- Lets one screw draw a gearmotor upward to tighten its toothed belt, and holds the motor there while its mounting nuts are loose.
- Datum: the motor shaft's axis and the gearhead's mounting face.
- Gearhead boss: 24 mm in diameter, 8 mm long, standing out of that face.
- It works inside a 10 mm thick plate, in an upright slot 30.2 mm wide with round ends, and moves 7 mm in it with the motor.
- An M4 screw comes down through the plate's top edge, 4 mm from the mounting face. With the belt tight its end is 13.2 mm above the shaft's axis.
- Belt load on the shaft: up to 170 N, downward.
- 100 a year; indoor use.

The gearhead offers nothing to pull on except its round boss, so the yoke is a closed ring round it. The bore is 24.2 mm, an easy slip fit with a lead-in on the gearhead's side. The outside is 30 mm wide with round ends, so the slot guides it and keeps its thread under the screw.

The ring is stretched 5 mm upward to make room for that thread. Its top is 20 mm above the axis, leaving 7.9 mm of metal over the bore; the screw engages 6.8 mm of it and stops short of the boss.

The side walls are 2.9 mm. Carrying 170 N over two walls 8 mm thick, they see 3.7 MPa of plain tension. Bending counts for more, as the boss has play in the bore: taken as a thin ring of 13.55 mm mean radius, the yoke sees 170 x 13.55 / pi = 733 N mm under the boss. On a section modulus of 8 x 2.9² / 6 = 11.2 mm³ that is 65 MPa. 6061-T6 aluminium yields at some 240 MPa, so it is ample. The yoke is as thick as the boss is long and stays 2 mm below the plate's far face. It is milled from flat bar, cross-tapped in a jig and anodised.

The model, in OpenSCAD:

```openscad
// Tension yoke. The motor shaft's axis is z, and y points up in the machine; the gearhead's mounting face is at z = 8.

$fn = 96;
eps = 0.01;

LEAD_IN = 0.5;
MOTOR_BOSS_D = 24;
MOTOR_BOSS_L = 8;
// a yoke round the gearhead's boss hangs on the screw in the plate's top edge
YOKE_W = 30;
YOKE_RISE = 5;
YOKE_PLAY = 0.2;

YOKE_TOP = YOKE_RISE + YOKE_W / 2;

// Goes down from the origin, with an optional 45 degree lead-in at its mouth.
module hole(d, depth, lead_in = 0) {
    translate([0, 0, -depth - eps])
        cylinder(d = d, h = depth + 2 * eps);
    if (lead_in > 0)
        translate([0, 0, -lead_in])
            cylinder(r1 = d / 2, r2 = d / 2 + lead_in + eps, h = lead_in + eps);
}

module yoke_outline() {
    hull()
        for (y = [0, YOKE_RISE])
            translate([0, y])
                circle(d = YOKE_W);
}

module yoke() {
    difference() {
        linear_extrude(MOTOR_BOSS_L)
            yoke_outline();
        translate([0, 0, MOTOR_BOSS_L])
            hole(MOTOR_BOSS_D + YOKE_PLAY, MOTOR_BOSS_L, LEAD_IN);
        translate([0, YOKE_TOP, MOTOR_BOSS_L / 2])
            rotate([-90, 0, 0])
                hole(4, YOKE_TOP);
    }
}

yoke();
```
